I need the piston rod for an arm's slew cylinder. It runs in a 16 mm lined bush, a rod seal and a wiper. At the back it screws into a piston 16 mm long. An 11 mm recess, 2.8 mm deep in the piston's front face, holds an O-ring of 7.5 × 2 mm that seals the thread; the M10 thread runs right through the other 13.2 mm. With the piston fully in, this face is 27 mm from the cylinder's anchor pin, and the crank's pin must then be 142 mm from the anchor. The wiper ends 126.9 mm from the anchor, and no cut in the rod may reach it.

The crank's eye is 6 mm thick and 19 mm across, with an 8 mm pin, and turns through about 90 degrees as the arm slews. At 100 bar the rod pushes 4.9 kN and pulls 2.9 kN. It gets wet with sea water on every stroke. 60 a year.

From 142 less 27 mm, the crank pin sits 115 mm ahead of the piston's shoulder. The rod is 316 bar, turned and ground to 15.96 mm for its seal and lined bush.

The front end has to hold the eye centrally, or the rod would bend. I cut a fork 6.4 mm wide right through it, which gives the 6 mm eye 0.2 mm a side. The slot's straight part runs 11 mm behind the pin, clear of the eye's 9.5 mm radius, and it ends in a full round, 14.2 mm behind the pin. With the piston fully in, that is 127.8 mm from the anchor, 0.9 mm short of the wiper. An 8 mm cross hole carries the pin in both ears. About 30 mm² of steel remains beside that hole, so a 2.9 kN pull gives just under 100 MPa. The rod goes on 12 mm past the pin.

At the back is an M10 end 15 mm long, which stops 1 mm inside the piston. It is threaded for 12.35 mm. The relief between thread and shoulder, 7.8 mm in diameter and 2.65 mm wide, is also the O-ring's seat.

CAD program (build123d, mm):

```python
"""Slew rod."""

import math
from build123d import *

CLOSE = 0.04  # shaft under a metal bore
CRANK_PIN_D = 8
ROD_D = 16
PISTON_THREAD = 10
ROD_THREAD_L = 15
SLEW_ROD_TIP = 12
SLEW_ROD_L = 115
ROD_SLOT_W, ROD_SLOT_BACK = 6.4, 11  # the fork for the crank is cut right through, for an eye that bears the stall


def steps(start, *rows, way=1):
    """Half outline (r, z) of a stepped shaft. A row is (diameter, end, chamfer at its start, chamfer at its end)."""
    points, z = [], start
    for d, end, first, last in rows:
        r = d / 2
        points += [(r - way * first, z), (r, z + first)] if first else [(r, z)]
        points += [(r, end - last), (r - way * last, end)] if last else [(r, end)]
        z = end
    return [p for k, p in enumerate(points) if k == 0 or math.dist(p, points[k - 1]) > 1e-6]


def half_section(outside, inside=None):
    """The face that is revolved about Z."""
    inside = inside or [(0, outside[0][1]), (0, outside[-1][1])]
    with BuildSketch(Plane.XZ) as section:
        Polygon(*outside, *inside[::-1], align=None)
    return section.sketch


def groove(d0, d1, z, width):
    """Section of a ring groove between two diameters, centred on z."""
    return half_section(*([(d / 2, z - width / 2), (d / 2, z + width / 2)] for d in (max(d0, d1), min(d0, d1))))


ROD_RELIEF = (7.8, 2.65)


def rod_outline(length):
    """z = 0 is the piston's shoulder."""
    return steps(-ROD_THREAD_L, (PISTON_THREAD, 0, 1.2, 0), (ROD_D - CLOSE, length, 1, 1))


def rod_blank(length):
    with BuildPart(mode=Mode.PRIVATE) as rod:
        revolve(half_section(rod_outline(length)), Axis.Z)
        revolve(groove(ROD_RELIEF[0], PISTON_THREAD + 1, -ROD_RELIEF[1] / 2, ROD_RELIEF[1]), Axis.Z, mode=Mode.SUBTRACT)
    return rod.part


with BuildPart() as rod:
    add(rod_blank(SLEW_ROD_L + SLEW_ROD_TIP))
    with BuildSketch(Plane.XZ):
        with Locations((0, SLEW_ROD_L + SLEW_ROD_TIP)):
            SlotCenterToCenter(2 * (ROD_SLOT_BACK + SLEW_ROD_TIP), ROD_SLOT_W, rotation=90)
    extrude(amount=ROD_D, both=True, mode=Mode.SUBTRACT)
    with Locations((0, 0, SLEW_ROD_L)):
        Cylinder(CRANK_PIN_D / 2, ROD_D + 1, rotation=(0, 90, 0), mode=Mode.SUBTRACT)

result = rod.part
```
